The foot of a robot's gas spring swings on this pin. Counting inwards from the outer face of a cast fork, the lugs fill 0 to 24 mm and 56 to 83 mm, both reamed 25 mm, and the spring's spherical bearing, 25 mm in bore and 28 mm wide, has its middle at 40 mm. The outer lug's face is flat over about 62 mm. The spring pulls up to 68 kN across the pin. It must go in and come out from the outside, and may neither turn nor creep out in a damp hall. One per robot makes 100 a year.

With both lugs loaded, the pin shears at two places: 34 kN on 489 mm² is 70 MPa. Bending is worse. If each lug supports it 6 mm inside its edge, the moment is 34 kN × 15 mm = 510 N m, or about 330 MPa in a 25 mm shank. That asks for 42CrMo4, turned, induction hardened against wear and ground to 24.95 mm. The shank is 82 mm long and ends 1 mm short of the inner lug's far face. A head 60 mm across and 8 mm thick lies on the outer lug; two M6 screws on a 43 mm circle keep it from turning and creeping. A small chamfer at the tip helps it through bearing and second lug.

Once it has rusted in, a pin with a plain head can't be drawn from the outside, as the head lies flat on the lug and gives a puller no hold. So the head has an M10 thread in its middle, 20 mm deep, which ends 12 mm inside the outer lug, short of the length that bends; it is filled with grease, so that it doesn't rust too. The spring's gas is let out before the pin is pulled. And the grinding wheel can't reach into a sharp corner under the head, where the fillet that it leaves would hold the head off the lug: a groove 2.5 mm wide and 0.3 mm deep is turned into the shank there, with a corner radius of 0.3 mm at most, so that it clears the edge of the lug's bore.

The model, in OpenSCAD:

```openscad
// Balancer pin; z = 0 is the fork's outer face, and z points outwards, so that the shank lies at negative z.

$fn = 96;
eps = 0.01;

EDGE = 0.6;  // lead-in chamfer on each sharp edge
CLEAR_M6 = 6.6;
CAP_D = 60;
CAP_T = 8;
FOOT_PIN_D = 25;
FOOT_PIN_GROOVE = [2.5, 0.3];  // wide, deep; the grinding wheel runs out in it, and its corner radius is no more than its depth
FOOT_PIN_END = -82;
FOOT_PIN_HOLES_D = 43;  // bolt circle
FOOT_PIN_TAP = [10, 20];  // diameter, depth; the M10 takes a puller

shank_r = (FOOT_PIN_D - 0.05) / 2;
groove_r = shank_r - FOOT_PIN_GROOVE[1];
cap_r = CAP_D / 2;

module drill(d, depth) {
    translate([0, 0, -depth])
        cylinder(d = d, h = depth + 1);
}

module turned() {
    rotate_extrude()
        polygon([
            [0, FOOT_PIN_END],
            [shank_r - EDGE, FOOT_PIN_END],
            [shank_r, FOOT_PIN_END + EDGE],
            [shank_r, -FOOT_PIN_GROOVE[0]],
            [groove_r, -FOOT_PIN_GROOVE[0]],
            [groove_r, 0],
            [cap_r - EDGE, 0],
            [cap_r, EDGE],
            [cap_r, CAP_T - EDGE],
            [cap_r - EDGE, CAP_T],
            [0, CAP_T]
        ]);
}

difference() {
    turned();

    for (a = [90, 270])
        rotate([0, 0, a])
            translate([FOOT_PIN_HOLES_D / 2, 0, CAP_T])
                drill(CLEAR_M6, CAP_T + eps);

    translate([0, 0, CAP_T])
        drill(FOOT_PIN_TAP[0], FOOT_PIN_TAP[1]);
}
```
